A camera rides on a rover's forearm and watches the gripper. This part carries it. Positions are from the elbow's axis, X along the forearm and Y upward.
- The forearm is 46 mm across its two side plates, and its top edge is at Y = 20.
- On each side there are M5 threads at (78, 6) and (120, 6), open to this part.
- The camera weighs 98 g. Its body is 44 mm in diameter and 86 mm long. It hangs on a lug 10 mm thick with a rounded end of 8 mm radius and an M5 clearance hole, 34 mm below the lens axis.
- The lens axis must lie at Y = 90 or higher, to see over the wrist, and its tilt must be adjustable.
- Bumps: 10 g, or about 10 N at the camera.
- Outdoors, dust and sun. One a year.

One piece has to straddle the forearm and end in a fork. For a single copy I sinter it from PA12, which makes both shapes at once and needs no tool.

The saddle's legs are 3 mm thick and 46 mm apart inside. Screws on both sides clamp them to the forearm, so the camera can't rock sideways. The roof lies 0.3 mm above the top edge and is 5.7 mm thick.

From it rises a tapering post, 22 mm wide, with a 10 mm slot for the lug. The eye is at (99, 66), midway between the screws, which puts the lens axis at Y = 100. The fork's end has a 9 mm radius and the camera's underside passes 12 mm from the eye, so it tilts past the tip. One screw across the fork sets the tilt by friction.

A sideways 10 N acts 46 mm above the slot's floor. Even one 6 mm tine alone, 28 mm wide there, sees under 3 MPa.

The model, in CadQuery:

```python
"""Camera bracket. A saddle over the forearm, held by two spacers' screws, with a fork for the camera's lug."""

import math
import cadquery as cq

FORE_T = 4
FORE_R = 20
FORE_GAP = 38
FORE_END = 333
FORE_SPACERS = ((78, 6), (120, 6), (160, 0), (256, 0))
CAMERA_EYE = (99, 66)
SADDLE_T = 3
CLEAR = {3: 3.4, 4: 4.5, 5: 5.5, 6: 6.6}


def sin(a):
    return math.sin(math.radians(a))


def cos(a):
    return math.cos(math.radians(a))


def polar(x, y, r, a):
    return x + r * cos(a), y + r * sin(a)


def belt(*circles):
    """The outline of a band laid anticlockwise round (x, y, radius): a radius of 0 is a corner."""
    pairs = list(zip(circles, circles[1:] + circles[:1]))
    normals = [
        math.degrees(math.atan2(by - ay, bx - ax) - math.acos((ra - rb) / math.hypot(bx - ax, by - ay)))
        for (ax, ay, ra), (bx, by, rb) in pairs
    ]
    outline = cq.Workplane("XY").moveTo(*polar(*circles[0], normals[-1]))
    for (a, b), come, go in zip(pairs, normals[-1:] + normals[:-1], normals):
        turn = (go - come) % 360
        if a[2] and 0.01 < turn < 359.99:
            outline = outline.threePointArc(polar(*a, come + turn / 2), polar(*a, go))
        outline = outline.lineTo(*polar(*b, go))
    return outline.close()


(x0, y0), (x1, y1) = FORE_SPACERS[:2]
x, y = CAMERA_EYE
inside = FORE_GAP / 2 + FORE_T
outside, roof = inside + SADDLE_T, FORE_R + 6

saddle = belt(
    (x0 - 8, -12, 6), (x1 + 3, -8, 6), (x1 + 4, roof - 5, 5), (x0 - 9, roof - 5, 5)
).extrude(outside, both=True)
fork = belt((x0 - 4, roof - 1, 0), (x1 + 4, roof - 1, 0), (x, y, 9)).extrude(11, both=True)

forearm = cq.Workplane("XY", origin=(0, -FORE_R - 5, 0)).box(
    FORE_END, 2 * FORE_R + 5.3, 2 * inside, centered=(False, False, True)
)
lug = cq.Workplane("XY", origin=(0, y, 0)).box(FORE_END, 24, 10, centered=(False, True, True))
screws = (
    cq.Workplane("XY")
    .pushPoints([(x0, y0), (x1, y1), CAMERA_EYE])
    .circle(CLEAR[5] / 2)
    .extrude(outside, both=True)
)

result = saddle.union(fork).cut(forearm).cut(lug).cut(screws)
```
